A floating roller brush hangs from a robot's body on two arms. This one stands at the brush's motor end and also carries the depth stop. It is wet all day.

Datum: pivot axis; x toward the brush, sloping 12 degrees down at rest; y up, square to x.
- Pivot: pressed-in plastic bush, 16 mm outside.
- Brush beam: 60 mm high slot profile, its flat back at x = 85, slots for M5 at y = −10 and 30, running across the arm and outward past it.
- Fixed stop pin: 10 mm, 66 mm from the pivot, 40 degrees below x at rest. The arm swings 15 degrees up and 10 down.
- Depth stop: block with two M5 threads at (36, 13) and (56, 17).
- Load: brush unit with its spray bar, 100 N, 200 mm out; the depth stop, 48 mm out, carries it with about 420 N.
- 400 a year.

Pivot, stop and depth block all lie in one plane, and the beam's back lies square to it. That is a bent plate: 5 mm 5052, laser cut, with one bend of 7.5 mm inside radius. This alloy takes the bend without cracking and stands the water once painted.

The flange is 70 mm wide and takes four M5 screws, two in each slot, 26 mm apart. The beam can't rock on it.

The swing limit costs nothing but a cut: an arc slot, 10.4 mm wide, at 66 mm radius round the fixed pin. The web reaches down to y = −66 to hold it. In its own plane the web is about 106 mm deep, less the slot, so the 15 N m beside the depth stop hardly stresses it.

Only the 16 mm bush seat needs accuracy, and it is reamed after bending.

The model, in CadQuery:

```python
"""Drive arm."""

import math
import cadquery as cq

CLEAR = {3: 3.4, 4: 4.5, 5: 5.5, 6: 6.6, 8: 9, 10: 11}  # clearance holes
PIVOT_X, PIVOT_Z, SLOPE = 355, 129, 12
REACH, RISE = 210, 10  # from the pivot to the roller
SWING = (-10, 15)
BEAM_X = -115
BEAM_W = 20
CELL = 20
BEAM_BACK = BEAM_X - BEAM_W / 2
ARM_T = 5
ARM_R = 7.5
ARM_FLANGE = 70
ARM_TOP = 40
ARM_LOW = -66
ARM_EYE = 20
ARM_FACE = REACH + BEAM_BACK
ARM_SCREWS = [(y, out) for y in (-CELL, CELL) for out in (31, 57)]
STOP_R, STOP_ANGLE, STOP_D, STOP_PLAY = 66, -52, 10, 0.4
BUSH_D = 16
DEPTH_X = 403
DEPTH_Z = 134
DEPTH_SCREW = 10


def polar(r, angle):
    return r * math.cos(math.radians(angle)), r * math.sin(math.radians(angle))


def arc_slot(r, start, end, width):
    """The outline of a round-ended slot along an arc about the origin."""
    inner, outer = r - width / 2, r + width / 2
    middle = (start + end) / 2
    (sx, sy), (ex, ey) = polar(r, start), polar(r, end)
    (sdx, sdy), (edx, edy) = polar(width / 2, start - 90), polar(width / 2, end + 90)
    return (
        cq.Workplane("XY")
        .moveTo(*polar(outer, start))
        .threePointArc(polar(outer, middle), polar(outer, end))
        .threePointArc((ex + edx, ey + edy), polar(inner, end))
        .threePointArc(polar(inner, middle), polar(inner, start))
        .threePointArc((sx + sdx, sy + sdy), polar(outer, start))
        .close()
    )


flat = ARM_FACE - ARM_T - ARM_R
bend = ARM_T + ARM_R

flange = (
    cq.Workplane("XZ", origin=(0, ARM_TOP, 0))
    .moveTo(flat - 5, 0)
    .lineTo(flat, 0)
    .tangentArcPoint((ARM_FACE, bend), relative=False)
    .lineTo(ARM_FACE, ARM_FLANGE)
    .lineTo(ARM_FACE - ARM_T, ARM_FLANGE)
    .lineTo(ARM_FACE - ARM_T, bend)
    .tangentArcPoint((flat, ARM_T), relative=False)
    .lineTo(flat - 5, ARM_T)
    .close()
    .extrude(ARM_TOP - ARM_LOW)
)

web = (
    cq.Sketch()
    .polygon([
        (-ARM_EYE, -ARM_EYE), (20, ARM_LOW), (flat, ARM_LOW), (flat, ARM_TOP),
        (10, ARM_TOP), (-ARM_EYE, ARM_EYE), (-ARM_EYE, -ARM_EYE),
    ])
    .vertices("not >X")
    .fillet(15)
)

bush_hole = cq.Workplane("XY").circle(BUSH_D / 2).extrude(ARM_T)

spare = math.degrees(STOP_PLAY / 2 / STOP_R)
stop_slot = arc_slot(
    STOP_R,
    STOP_ANGLE + SLOPE - SWING[1] + spare,
    STOP_ANGLE + SLOPE - SWING[0] - spare,
    STOP_D + STOP_PLAY,
).extrude(ARM_T)

beam_holes = (
    cq.Workplane("YZ", origin=(ARM_FACE, RISE, 0))
    .pushPoints(ARM_SCREWS)
    .circle(CLEAR[5] / 2)
    .extrude(-ARM_T)
)

# the depth block, seen from the sloping arm
depth_holes = (
    cq.Workplane("XY")
    .transformed(rotate=(0, 0, SLOPE))
    .pushPoints([(DEPTH_X - PIVOT_X + x, DEPTH_Z - PIVOT_Z) for x in (-DEPTH_SCREW, DEPTH_SCREW)])
    .circle(CLEAR[5] / 2)
    .extrude(ARM_T)
)

arm = (
    cq.Workplane("XY")
    .placeSketch(web)
    .extrude(ARM_T)
    .union(flange)
    .cut(bush_hole)
    .cut(stop_slot)
    .cut(beam_holes)
    .cut(depth_holes)
    .mirror("XY")
)

result = arm
```
